A toy's handheld remote runs on two AAA cells, and this part makes the connection at each end of each cell: 240,000 a year. Heights are from the underside of the case. The bay is 48.8 mm long; cells measure 43.3 to 44.3 mm, lie with their axis at 6.9 mm, have a 3.7 mm nub, and are pushed in from below. Each cell end needs more than 1 N with the shortest cell and about 4 N with the longest.

Above the bay's end, a pocket 4.2 mm wide has its ceiling at 13.1 mm. A slot 1.94 mm wide leads on up to a circuit board between 14.4 and 15.6 mm, which has a 0.6 × 2.5 mm slot for a soldered joint. The current is 25 mA, indoors.

The force must survive a 1 mm spread in cell length, so I want a long, soft tongue. It is blanked from hard 0.2 mm spring steel, 4 mm wide, then bent, nickel-plated and soon afterwards baked for some hours at about 200 °C, as hydrogen from the plating can crack hard steel under a steady load.

The tongue is 6.7 mm long between the corners of its bends, and sits at 19°. It is formed 7° further, which gives 0.75 mm of spring: 3 × 205,000 × 0.00267 × 0.75 / 6.7³ = 4.1 N. The shortest cell takes 0.5 mm off each end and leaves 1.4 N. Bending stress is about 1,030 MPa, which calls for hard strip.

The crest touches 0.7 mm below the cell's axis, well within the nub. Beyond it a short foot bends back by 52° to lead the cell in from below. At the top the strip narrows to a 2 mm tail, 0.06 mm tight in its slot. The shoulders stop at the pocket's ceiling, and the tail stands 0.8 mm above the board for solder.

The part in FreeCAD (millimetres):

```python
"""Cell contact. Its leg lies on z = 0 along -X and narrows to a tail; the tongue rises to a crest on the cell, and the foot beyond it leads the cell in.
The origin is on the bay's end wall, 12.4 above the underside of the case; X points down and Z toward the cell. It is drawn as the longest cell holds it."""

import math
import FreeCAD as App
import Part
from FreeCAD import Vector

REMOTE_BOARD = (80.0, 42.0, 1.2)
REMOTE_BOARD_Z = 14.4
REMOTE_FACE = REMOTE_BOARD_Z + REMOTE_BOARD[2]
BAY = (48.8, 22.0, 12.2)
AAA_LONG = 44.3
STRIP, STRIP_WIDE, STRIP_TAIL = 0.2, 4.0, 2.0
STRIP_X, STRIP_KNEE, STRIP_SEAT = (BAY[0] - STRIP) / 2, 12.4, 13.1  # a contact lies against the bay's end wall, its shoulders under the roof
STRIP_RADIUS, STRIP_BEND, STRIP_BACK, STRIP_FOOT = 1.4, 19, 52, 2.9
STRIP_LEG, STRIP_SHOULDER = REMOTE_FACE + 0.8 - STRIP_KNEE, STRIP_SEAT - STRIP_KNEE
STRIP_CREST = STRIP_RADIUS * (math.cos(math.radians(STRIP_BACK / 2 - STRIP_BEND)) / math.cos(math.radians(STRIP_BACK / 2)) - 1)  # what the bend's radius takes off
STRIP_TONGUE = (STRIP_X - STRIP / 2 - AAA_LONG / 2 + STRIP_CREST) / math.sin(math.radians(STRIP_BEND))


def step(point, along, up, angle):
    """The point moved along and square to a direction that rises from +X by the angle."""
    return point + App.Rotation(Vector(0, -1, 0), angle).multVec(Vector(along, 0, up))


knee = Vector(0, -STRIP_WIDE / 2, STRIP / 2)
crest = step(knee, STRIP_TONGUE, 0, STRIP_BEND)


def strip_side(up):
    """The points of one side of the strip, at a height above its middle line, from the leg to the foot."""
    knee_half, crest_half = math.radians(STRIP_BEND / 2), math.radians(STRIP_BACK / 2)
    knee_run, crest_run = STRIP_RADIUS * math.tan(knee_half), STRIP_RADIUS * math.tan(crest_half)
    knee_gap = STRIP_RADIUS / math.cos(knee_half) - STRIP_RADIUS
    crest_gap = STRIP_RADIUS / math.cos(crest_half) - STRIP_RADIUS
    return [
        step(knee, -STRIP_LEG, up, 0),
        step(knee, -knee_run, up, 0),
        step(knee, 0, up + knee_gap, STRIP_BEND / 2),
        step(knee, knee_run, up, STRIP_BEND),
        step(crest, -crest_run, up, STRIP_BEND),
        step(crest, 0, up - crest_gap, STRIP_BEND - STRIP_BACK / 2),
        step(crest, crest_run, up, STRIP_BEND - STRIP_BACK),
        step(crest, STRIP_FOOT, up, STRIP_BEND - STRIP_BACK),
    ]


# out along the lower side and back along the upper one
lower, upper = strip_side(-STRIP / 2), strip_side(STRIP / 2)[::-1]
curves = []
for p, following in ((lower, upper), (upper, lower)):
    curves += [
        Part.LineSegment(p[0], p[1]),
        Part.Arc(p[1], p[2], p[3]),
        Part.LineSegment(p[3], p[4]),
        Part.Arc(p[4], p[5], p[6]),
        Part.LineSegment(p[6], p[7]),
        Part.LineSegment(p[7], following[0]),
    ]
profile = Part.Wire([c.toShape() for c in curves])
part = Part.Face(profile).extrude(Vector(0, STRIP_WIDE, 0))

for y in (-STRIP_TAIL / 2 - STRIP_WIDE, STRIP_TAIL / 2):
    part = part.cut(Part.makeBox(STRIP_LEG, STRIP_WIDE, 1, Vector(-STRIP_SHOULDER - STRIP_LEG, y, -0.5)))

result = part
Part.show(result)
```
